Ten a year of this deck carry a small computer and a camera in an indoor rover. The datum is the middle of the nose, on the deck's underside.

Three M3 posts, 8 mm across flats, clamp it from both sides: 6 back and 29.25 out on each side, and 144 back on the centreline, with up to 25 N at the tail. The computer's holder has M3 holes 114.5 back and 11.5 out on both sides, and 36 back on the centreline. Air must reach it from below, and a fingertip needs 14 mm between its rear holes. The camera's bracket rests 15.6 above the datum on 3 mm screws that go 9 deep, at 19.8 back on the centreline and 12.1 back, 5.7 out on both sides. Below, a microcontroller's pins end 0.9 under the deck. Its USB socket rises 0.3 above the datum, 93 back, from 19 out on the left.

The USB socket sets the width. It starts 19 out and stands higher than the underside, so the deck's edge has to stay inside that; I make the deck 35 wide, which leaves 1.5. Only the nose spreads to 70, to reach the two front posts.

A window 22 wide lets air up to the computer and leaves two rails of 6.5. Round lugs jut into it for the holder's rear screws, and stop 14 apart for the fingertip.

The post load only squeezes the deck, so 3 mm of PETG is enough. The camera's pillar is printed in one with it, upright, with the deck flat on the bed. It is 24.4 wide but only 7.4 deep, so a rib behind it takes the third screw, and round swellings put wall behind the other two. The pilot holes are 2.6 across and 10.4 deep, which leaves 1.4 under the screws' tips.

The part in FreeCAD (millimetres):

```python
"""Middle deck."""

import FreeCAD as App
import Part
from FreeCAD import Vector

WALL = 3
M3_CLEAR = 3.4
PILOT_3 = 2.6
POSTS = [(-6, -29.25), (-6, 29.25), (-144, 0)]
BRACKET_HOLES = [(-19.8, 0), (-12.1, -5.7), (-12.1, 5.7)]
STANDOFF_L = 10
DECK_Z = 2 * STANDOFF_L
DECK_WINDOW_X, DECK_WINDOW_W, DECK_EAR_R, DECK_CORNER_R = (-132.5, -42), 22, 5, 4
DECK_OUTLINE = [(-7.3, 18.4), (0, 25.7), (0, 35), (-10, 35), (-27.5, 17.5), (-136.7, 17.5), (-149.5, 4.7)]  # its left half
PILLAR_X, PILLAR_W, PILLAR_TOP = (-14.7, DECK_OUTLINE[0][0]), 24.4, 35.6
PILLAR_RIB_W, PILLAR_PILOT_L = 7, 10.4
CRADLE_SCREWS = [(-114.5, -11.5), (-114.5, 11.5), (-36, 0)]
CARD_GAP_W = 14
BEND_X = -7
BRACKET_BACK = 16.5


def block(x, y, z):
    """A box between two x, two y and two z."""
    return Part.makeBox(x[1] - x[0], y[1] - y[0], z[1] - z[0], Vector(x[0], y[0], z[0]))


def both(half):
    return (-half, half)


def mirrored(points):
    """A left half outline, closed by its right half."""
    return points + [(x, -y) for x, y in reversed(points)]


def corners(plate, *picks):
    """The plate's upright edges at the picked outline points, on both sides."""
    points = [Vector(*DECK_OUTLINE[k], WALL / 2) for k in picks]
    found = []
    for e in plate.Edges:
        c = e.CenterOfMass
        if any((Vector(c.x, abs(c.y), c.z) - p).Length < 0.01 for p in points):
            found.append(e)
    return found


outline = [Vector(x, y, 0) for x, y in mirrored(DECK_OUTLINE)]
deck = Part.Face(Part.makePolygon(outline + outline[:1])).extrude(Vector(0, 0, WALL))
deck = deck.makeFillet(DECK_EAR_R, corners(deck, 2))
deck = deck.makeFillet(DECK_CORNER_R, corners(deck, 1, 3, 5, 6))
deck = deck.cut(block(DECK_WINDOW_X, both(DECK_WINDOW_W / 2), (-1, WALL + 1)))

lug_r = CRADLE_SCREWS[1][1] - CARD_GAP_W / 2
added = [Part.makeCylinder(lug_r, WALL, Vector(x, y, 0)) for x, y in CRADLE_SCREWS[:2]]  # lugs for the cradle's rear screws
pillar_z = (WALL, PILLAR_TOP - DECK_Z)
added.append(block(PILLAR_X, both(PILLAR_W / 2), pillar_z))
added.append(block((BEND_X - BRACKET_BACK, PILLAR_X[0]), both(PILLAR_RIB_W / 2), pillar_z))  # a rib for the third screw
for x, y in BRACKET_HOLES[1:]:
    added.append(Part.makeCylinder(PILLAR_RIB_W / 2, pillar_z[1] - WALL, Vector(x, y, WALL)))  # wall behind the other two
deck = deck.multiFuse(added).removeSplitter()

holes = []
for x, y in BRACKET_HOLES:
    holes.append(Part.makeCylinder(PILOT_3 / 2, PILLAR_PILOT_L + 1, Vector(x, y, pillar_z[1] - PILLAR_PILOT_L)))
for x, y in POSTS + CRADLE_SCREWS:
    holes.append(Part.makeCylinder(M3_CLEAR / 2, WALL + 2, Vector(x, y, -1)))
deck = deck.cut(holes)

result = deck
Part.show(result)
```
